This is the starboard topside plate of a 24 ft aluminium-framed boat, from the bow prong back to a butt joint at x 4,400. Twelve a year.

Datum: x aft from the bow, y to starboard, z up from the keel. The top edge is at z 880, its inner face 10 mm inboard of a line through these corners (x, y, radius): 70, 188; 70, 310, R180; 330, 600, R1100; 850, 910, R2500; 1750, 1135, R5000; 2900, 1200, R20000; 4150, 1245, R8000; 4400, 1245. The lower edge meets the chine, at z 420 aft and about z 750 at the prong. Seen from the side, the chine follows these corners (x, z, radius): -100, 790; 1200, 490, R5000; 2200, 420, R10000; 6600, 420. The side flares 15°, and the prong's front rakes aft by 0.15 mm for each mm down.

Frames support it at most 610 apart; the tallest bay is 590 long. Water up to the deck presses with 7 kPa.

It must take the bow bilge pump's M42 outlet fitting at x 1,267, z 790, and two threaded inserts of 11 mm diameter on the prong's front at y 208, z 854 and 814. The inserts hold a rubber nose pad, under the end of the bow fender.

The plate has to follow a curved edge at the top and another at the chine. I keep it straight along one fixed direction, leaning with the 15° flare and the prong's rake. It can then be cut flat by laser and rolled one way, with no stretching or press tool. That suits twelve boats a year.

Thickness comes from the tallest bay, 590 long and 476 up the slope. With its edges held, 7 kPa gives about 0.39 × 0.007 × (476 / 4)² = 39 MPa in 4 mm plate. I allow 45 in welded 5052-H32, so 4 mm does without stiffeners between the frames.

It is one piece from prong to butt, so the curve round the prong has no upright seam. The outlet's hole is 42.5, which leaves the M42 fitting a little play, and the two insert holes are 11. All three are made before painting, so their edges are coated too.

The part in FreeCAD (millimetres):

```python
"""Starboard side."""

import math
import FreeCAD as App
import Part
from FreeCAD import Vector

HALF_BEAM = 1245
GUNWALE_Z = 880
SHEER_Z = 960
NOTCH_Y = 188
SHEER = [(70, NOTCH_Y), (70, 310, 180), (330, 600, 1100), (850, 910, 2500), (1750, 1135, 5000), (2900, 1200, 20000), (4150, HALF_BEAM, 8000), (4400, HALF_BEAM)]
CHINE_Z = 420
FLARE = 15
CHINE_LINE = [(-100, 790), (1200, 490, 5000), (2200, CHINE_Z, 10000), (6600, CHINE_Z)]
SIDE_RULE = Vector(0.15, -math.tan(math.radians(FLARE)), -1)
BUTT_X = SHEER[-1][0]
PLATE = 4
FENDER_H = 88
FENDER_WALL = 8
NOSE_PAD = (50, 40, FENDER_WALL, 10)
NOSE_SCREWS = (22, 62)
RIVET_NUT_D = 11
LANDING = 10
SKIN_HOLE = 42.5


def legs(corners):
    """Each inner corner (x, y, radius) of a line, with its two unit legs and the length that its rounding takes from them."""
    points = [Vector(c[0], c[1], 0) for c in corners]
    for before, at, after, corner in zip(points, points[1:], points[2:], corners[1:]):
        a, b = (at - before).normalize(), (after - at).normalize()
        yield at, a, b, (corner[2] if len(corner) > 2 else 0) * math.tan(a.getAngle(b) / 2)


def outline(corners):
    """A face within straights and tangent arcs through corners."""
    turns = list(legs([corners[-1], *corners, corners[0]]))
    edges, last = [], turns[-1][0] + turns[-1][2] * turns[-1][3]
    for at, a, b, reach in turns:
        start = at - a * reach
        edges.append(Part.LineSegment(last, start).toShape())
        last = at + b * reach
        if reach:
            radius = reach / math.tan(a.getAngle(b) / 2)
            middle = at + (b - a).normalize() * (math.hypot(radius, reach) - radius)
            edges.append(Part.Arc(start, middle, last).toShape())
    return Part.Face(Part.Wire(edges))


def beside(corners, gap):
    """The parallel line, gap to the left."""
    left = lambda v: Vector(-v.y, v.x, 0)
    turns = list(legs(corners))
    first = Vector(corners[0][0], corners[0][1], 0) + left(turns[0][1]) * gap
    line = [(first.x, first.y)]
    for (at, a, b, reach), corner in zip(turns, corners[1:]):
        p = at + (left(a) + left(b)) * (gap / (1 + a.dot(b)))
        line.append((p.x, p.y, corner[2] - math.copysign(1, a.cross(b).z) * gap if reach else 0))
    end = Vector(corners[-1][0], corners[-1][1], 0) + left(turns[-1][2]) * gap
    return [*line, (end.x, end.y)]


def ruled(plane, corners, closing, rule):
    """The body behind a plate that can be rolled: it follows a line in the plane, and is straight along the rule."""
    across = App.Placement(plane.Base, App.Rotation(Vector(0, 0, 1), rule))
    to_local = across.inverse()

    def seen(p):
        q = to_local.multVec(plane.multVec(Vector(p[0], p[1], 0)))
        return Vector(q.x, q.y, 0)

    line = [tuple(seen(corners[0]))[:2]]
    for at, a, b, reach in legs(corners):
        p = seen(at)
        u, v = p - seen(at - a * reach), seen(at + b * reach) - p
        line.append((p.x, p.y, round(min(u.Length, v.Length) / math.tan(u.getAngle(v) / 2), -1)))
    line += [tuple(seen(p))[:2] for p in (corners[-1], *closing)]
    body = outline(line).translated(Vector(0, 0, -7000)).extrude(Vector(0, 0, 14000))
    return body.transformed(across.toMatrix())


def chine_body():
    xz = App.Placement(Vector(0, 0, 0), App.Rotation(Vector(1, 0, 0), 90))
    return ruled(xz, CHINE_LINE, [(CHINE_LINE[-1][0], 2000), (CHINE_LINE[0][0], 2000)], Vector(0, 1, 0))


def wall_body(z, rule):
    line = beside(SHEER, -LANDING)
    level = App.Placement(Vector(0, 0, z), App.Rotation())
    return ruled(level, [(line[0][0], -400), *line[1:-1], (7000, line[-1][1])], [(7000, -400)], rule)


def skin(body, rule):
    """The faces of a body that run along a rule."""
    way = Vector(rule).normalize()
    faces = []
    for face in body.Faces:
        u0, u1, v0, v1 = face.ParameterRange
        if abs(face.normalAt((u0 + u1) / 2, (v0 + v1) / 2).dot(way)) < 1e-5:
            faces.append(face)
    return faces


def plating(faces, thickness):
    """A plate with square-cut edges on these faces."""
    all_edges = [e for face in faces for e in face.Edges]
    hull = []
    for face in faces:
        rim = [e for e in face.Edges if sum(e.isSame(other) for other in all_edges) == 1]
        hull.append(face)
        if isinstance(face.Surface, Part.Plane):
            out = face.normalAt(0, 0) * thickness
            hull.append(face.translated(out))
            hull += [e.extrude(out) for e in rim]
        else:
            outer = face.makeOffsetShape(thickness, 1e-5).Faces[0]
            hull.append(outer)
            for e in rim:
                opposite = min(outer.Edges, key=lambda o: (o.CenterOfMass - e.CenterOfMass).Length)
                hull += Part.makeRuledSurface(e, opposite).Faces
    sewn = Part.Compound(hull)
    sewn.sewShape(0.001)
    return Part.makeSolid(sewn.Shells[0])


def side_plate(x0, x1):
    room = Part.makeBox(x1 - x0, 1500 - NOTCH_Y, GUNWALE_Z, Vector(x0, NOTCH_Y, 0))
    body = wall_body(GUNWALE_Z, SIDE_RULE).common(chine_body()).common(room)
    return plating(skin(body, SIDE_RULE), PLATE)


def drill(at, out, d, depth):
    """A hole's cylinder, from just outside a point on the plate inwards."""
    return Part.makeCylinder(d / 2, depth + 1, at + out, out * -1)


def nose_holes():
    """Under the bow fender's end: a row down the prong's stem."""
    down = Vector(SIDE_RULE.x, 0, SIDE_RULE.z).normalize()
    ahead = Vector(down.z, 0, -down.x)
    stand_off, drop = (PLATE + NOSE_PAD[0] / 2) / -down.z, GUNWALE_Z - SHEER_Z + FENDER_H
    pad = Vector(SHEER[0][0] + LANDING + SIDE_RULE.x * drop - stand_off, NOTCH_Y + NOSE_PAD[1] / 2, GUNWALE_Z - drop)
    back = pad - ahead * (NOSE_PAD[0] / 2)
    return [drill(back + down * x, ahead, RIVET_NUT_D, PLATE + 1) for x in NOSE_SCREWS]


def bow_side_hole(along, drop, d, depth):
    """A hole in the flat between the two rolls of the starboard bow, below the gunwale."""
    a, b = (Vector(x, y, GUNWALE_Z) for x, y, _ in beside(SHEER, -LANDING)[3:5])
    way = (b - a).normalize()
    out = way.cross(SIDE_RULE).normalize()
    return drill(a + way * along + SIDE_RULE * drop + out * PLATE, out, d, depth)


plate = side_plate(0, BUTT_X)
for hole in nose_holes():
    plate = plate.cut(hole)
plate = plate.cut(bow_side_hole(412, 90, SKIN_HOLE, 10))  # the bow pump's outlet

result = plate
Part.show(result)
```
